We need the piece that joins the tops of a rear and a front post on each side of a tilting frame. Take the rear post's front face as datum: the front post's rear face is 410 mm ahead. Both posts are 30 mm wide, end at the same height and have an 8.2 mm T-slot down the facing sides. Two people lay the frame down by holding this piece, up to 160 N each at any point. When a person hangs in the machine it also sees a pull of about 0.8 kN along its length. On the left side a hand lever for the tilt lock sits on the inner face, with two M5 screws 93 and 111 mm from the datum; we may want to shift it to suit the hand. Indoor use. Two a year.

This is a short strut that is also a handle, and for the lever it must offer fixing points that can move. A sawn length of 30 × 30 slotted 6063-T6 profile does all three. It is as wide as the posts, so the sides come out flush, and a hand closes round it.

The length is the 410 mm between the posts, with square ends. The pull is small: even 100 mm² of metal would see only 8 MPa from 0.8 kN. A hand's 160 N in the middle gives at most 160 × 0.41 / 4 = 16 N m.

The slots run along all four faces. Corner brackets fix the ends from below, and the lever's M5 screws go into slot nuts that slide to where the hand wants them. So the piece needs no drilled or tapped hole, and left and right are the same.

The part in FreeCAD (millimetres):

```python
"""Top tie. Z runs along it: z = 0 lies at the front post, and z = 410 at the datum, the rear post's front face."""

import FreeCAD as App
import Part
from FreeCAD import Vector

SERIES_30 = (30, 8.2, 2, 17, 5.2, 9.5, 6.8, 2)
CELL = SERIES_30[0]
CORNER_VOID, CORNER_VOID_IN = 3.5, 3.3
POST_Y = 35
GRIP_Y = -435
SIDE_L = POST_Y - GRIP_Y - 2 * CELL
Z = Vector(0, 0, 1)


def mirrored(*half):
    """A polygon from its right half."""
    points = [Vector(x, y, 0) for x, y in half]
    points += [Vector(-x, y, 0) for x, y in half[::-1] if x]
    return Part.Face(Part.makePolygon(points + points[:1]))


def profile(series, length):
    side, slot, lip, chamber, wall, depth, core, radius = series
    half, floor = side / 2, chamber / 2 - (depth - wall)

    bar = Part.makeBox(side, side, length, Vector(-half, -half, 0))
    corners = [e for e in bar.Edges if abs(e.CenterOfMass.z - length / 2) < 0.001]
    bar = bar.makeFillet(radius, corners)

    groove = mirrored((floor, half - depth), (chamber / 2, half - wall), (chamber / 2, half - lip), (slot / 2, half - lip), (slot / 2, half))
    groove = groove.extrude(Z * length)
    cuts = [groove.rotated(Vector(0, 0, 0), Z, turn) for turn in (0, 90, 180, 270)]

    cuts.append(Part.makeCylinder(core / 2, length))

    void = half - CORNER_VOID_IN
    for x in (-void, void):
        for y in (-void, void):
            cuts.append(Part.makeCylinder(CORNER_VOID / 2, length, Vector(x, y, 0)))

    return bar.cut(cuts)


def make_top_tie():
    return profile(SERIES_30, SIDE_L)


result = make_top_tie()
Part.show(result)
```
